A flexible shaft drives a pipe robot's gears. As the robot bends, the shaft's end moves lengthways; this part must pass on the rotation and no push.

Measured rearward from the gears' apex, in mm:

- input shaft: a tail 9.47 wide from 37 to 46.5, with a cross hole for a 3 x 12 pin at 42;
- flexible shaft: 8 wide, its end formed to a nominal 6.35 square, 6.25 across the flats, over 30.5, front tip at 54.5, moving 8 either way;
- room: a bore 14 wide up to 77.

Torque is 4 N m at peak, up to 2,900 rpm, with starts and jams. The shaft is pushed in blind from behind when it is changed. 150 a year are needed.

The sliding joint needs a square hole that stays engaged over 16 mm of travel. The square runs from 62 to 76 mm. With the shaft drawn fully back its tip is at 62.5 mm, so 12 mm still drives ahead of the mouth's chamfer. In front of it a round 9.5 mm bore gives the tip room to come forward.

The sleeve is 13 mm wide, 0.5 mm clear of its room all round, which leaves 2 mm of wall at the square's corners. Heat-treated 42CrMo4 withstands the jams. The piece is turned and reamed, then the square is broached through into the wider bore, where the chips fall free.

A 3 mm pin crosses sleeve and tail. It carries 4 N m / 9.47 mm = 422 N at each side, or 60 MPa in shear. A 1.5 mm chamfer at the rear mouth guides the shaft in blind.

The part in build123d (millimetres):

```python
"""Drive sleeve. Pinned to the input shaft; the flexible shaft's square end slides in it"""

from math import radians, tan
from typing import NamedTuple
from build123d import *

RUN = 0.05  # the round pilot bore is so much narrower than the square that is broached in it
DOWEL_PLAY = 0.03
LEAD = 0.4
COARSE = {2.5: 0.45, 3: 0.5, 4: 0.7, 5: 0.8, 6: 1}
POINT = 140
TAIL_D = 9.5
TAIL_AT = 37
DRIVE_PIN_D = 3
DRIVE_PIN_Y = 42
DRIVE_D, SQUARE_AF, SQUARE_AT, DRIVE_END = 13, 6.35, 62, 76  # the 1/4 inch square of 8 mm flexible shafts


class Drilling(NamedTuple):
    """A hole from its mouth along a direction. kind: drill, flat (flat bottom), ream, bore, tap or sink."""
    kind: str
    at: tuple
    along: tuple
    d: float
    depth: float
    through: bool = False
    fine: float = 0
    point: float = POINT

    @property
    def pitch(self):
        return self.fine or COARSE[self.d]


def outline(*corners):
    """A closed outline of corners (u, v), or (u, v, size) with a chamfer, or a radius if the size is negative."""
    with BuildSketch() as sketch:
        Polygon(*[c[:2] for c in corners], align=None)
        for u, v, size in (c for c in corners if len(c) > 2):
            corner = sketch.vertices().sort_by_distance((u, v, 0))[0]
            chamfer(corner, size) if size > 0 else fillet(corner, -size)
    face = sketch.face()
    return face if face.normal_at().Z > 0 else -face


def section(*corners):
    """Half the section of a round piece about z, from corners (diameter, z)."""
    return Plane.XZ * outline(*[(c[0] / 2, *c[1:]) for c in corners])


def holes(drillings):
    """What the drillings take away."""
    solids = []
    for h in drillings:
        core = h.d - h.pitch if h.kind == "tap" else h.d
        tip = core / 2 / tan(radians(h.point / 2))
        if h.kind == "sink":
            rows = [(h.d, 0), (h.d - 4, 2), (0, 2)]
        elif h.through or h.kind in ("flat", "bore"):
            rows = [(h.d, 0), (h.d, h.depth), (0, h.depth)]
        elif h.kind == "ream":
            rows = [(h.d, 0), (h.d, h.depth), (h.d - 0.2, h.depth), (h.d - 0.2, h.depth + 0.6), (0, h.depth + 0.6)]
        elif h.kind == "tap":
            rows = [(h.d, 0), (h.d, h.depth), (core, h.depth), (core, h.depth + 2 * h.pitch), (0, h.depth + 2 * h.pitch + tip)]
        else:
            rows = [(h.d, 0), (h.d, h.depth), (0, h.depth + tip)]
        solids.append(Plane(h.at, z_dir=h.along) * Solid.revolve(section((0, 0), *rows), 360, Axis.Z))
    return solids


NX = (-1, 0, 0)


def drive_pin_hole(outer, d):
    return Drilling("ream", (outer / 2, 0, DRIVE_PIN_Y), NX, d, outer, True)


DRIVE_PIN_HOLE = drive_pin_hole(DRIVE_D, DRIVE_PIN_D + DOWEL_PLAY)

with BuildPart() as sleeve:
    revolve(section((TAIL_D, TAIL_AT, LEAD), (DRIVE_D, TAIL_AT, LEAD), (DRIVE_D, DRIVE_END, LEAD), (SQUARE_AF - RUN, DRIVE_END, 1.5), (SQUARE_AF - RUN, SQUARE_AT), (TAIL_D, SQUARE_AT)), Axis.Z)
    with BuildSketch():
        Rectangle(SQUARE_AF, SQUARE_AF)
    extrude(amount=DRIVE_END, mode=Mode.SUBTRACT)
    add(holes([DRIVE_PIN_HOLE]), mode=Mode.SUBTRACT)

result = sleeve.part
```
